This neck stands between a robot's top panel and a metal cap, and hides a laser scanner that must see all round through it in infrared. Heights are from the panel's underside, on the scanner's axis. The panel has a hole of 69.7 mm. Its flat underside is a disc of 84 mm, centred 10 mm ahead of the axis, so there is no flat behind the hole. The cap's underside lies at +39.5 and has two M3 threads, 14 mm to the left and right of the axis; the cap weighs about 0.3 kg. The scanner is a 38 mm square up to −1 and a 36 mm barrel up to +31. Someone may push the cap sideways with 50 N. Indoor use, 3,000 a year.

The scanner needs a clear view in infrared while people should see only black, so the neck is moulded in infrared-clear black polycarbonate. One piece without posts or seams leaves no blind sector. The wall is an even 2 mm, and it tapers from 69 mm at the panel to 60 mm under the cap, which also frees it from the core.

A closed top carries the cap, with two 3.4 mm holes for screws from inside. Their heads stay more than 4 mm above the scanner.

At the foot a 2 mm flange, 75 mm across, is glued under the panel. It is trimmed to a circle of 83 mm, centred 10 mm forward, so that it stays on the flat; the rear 100 degrees or so have no flange. A 50 N push about 50 mm up gives 2.5 N·m, or under 1 MPa in the tube; the narrow glue joint is weaker and must be tested.

CAD program (build123d, mm):

```python
"""Turret neck, about the scanner's axis. x points to the rear; z counts from the floor, and the panel's underside lies at z = 598.5."""

import math
from build123d import *

SIDES = (-1, 1)  # left, right
THIN = 2.5
GLUE = 0.1  # bond line
CLEAR = {2: 2.4, 3: 3.4, 4: 4.5, 5: 5.5, 6: 6.6, 10: 10.5}  # clearance holes
TURRET_X = 145
NECK_X = 155
RING_Z = 601
NECK_D = 69
NECK_TOP_D = 60
CAP_Z = 638
both = lambda *spots: [(x, s * y) for x, y in spots for s in SIDES]
CUT = Mode.SUBTRACT
UP = (0, 0, 1)
DOWN = (0, 0, -1)
sin, cos, tan = (lambda a, f=f: f(math.radians(a)) for f in (math.sin, math.cos, math.tan))


def rod(at, way, d, length, draft=0):
    """A pin from at along way; with draft it grows that way."""
    seat = Plane(at, z_dir=way)
    return Solid.make_cone(d / 2, d / 2 + length * tan(draft), length, seat) if draft else Solid.make_cylinder(d / 2, length, seat)


def outline(points, plane=Plane.XY):
    """A face through (u, v) or (u, v, corner radius)."""
    face = Face(Wire.make_polygon([p[:2] for p in points]))
    for u, v, r in (p for p in points if len(p) > 2):
        face = face.fillet_2d(r, [min(face.vertices(), key=lambda c: math.hypot(c.X - u, c.Y - v))])
    return plane * face


def turned(points):
    """An outline of (radius, z) turned about z."""
    return Solid.revolve(outline(points, Plane.XZ), 360, Axis.Z)


def bores(spots, z0, z1, d):
    return [rod((x, y, z0), UP, d, z1 - z0) for x, y in spots]


NECK_Z = RING_Z - THIN - GLUE  # top of the neck's glue flange
CAP_SCREWS = both((NECK_X, 14))


def neck_skin(wall=0):
    low = NECK_Z - 2 - wall
    return turned([(0, low), (NECK_D / 2 + (NECK_Z - low) / 8 - wall, low), (NECK_TOP_D / 2 - 0.9 * wall, CAP_Z - wall), (0, CAP_Z - wall)])


with BuildPart() as neck:
    add(neck_skin())
    add(rod((0, 0, NECK_Z), DOWN, NECK_D + 6, 2) & rod((TURRET_X - NECK_X, 0, NECK_Z), DOWN, 83, 2))  # glue flange
    add(neck_skin(2), mode=CUT)
    add(bores([(0, y) for _, y in CAP_SCREWS], CAP_Z - 3, CAP_Z, CLEAR[3]), mode=CUT)

result = neck.part
```
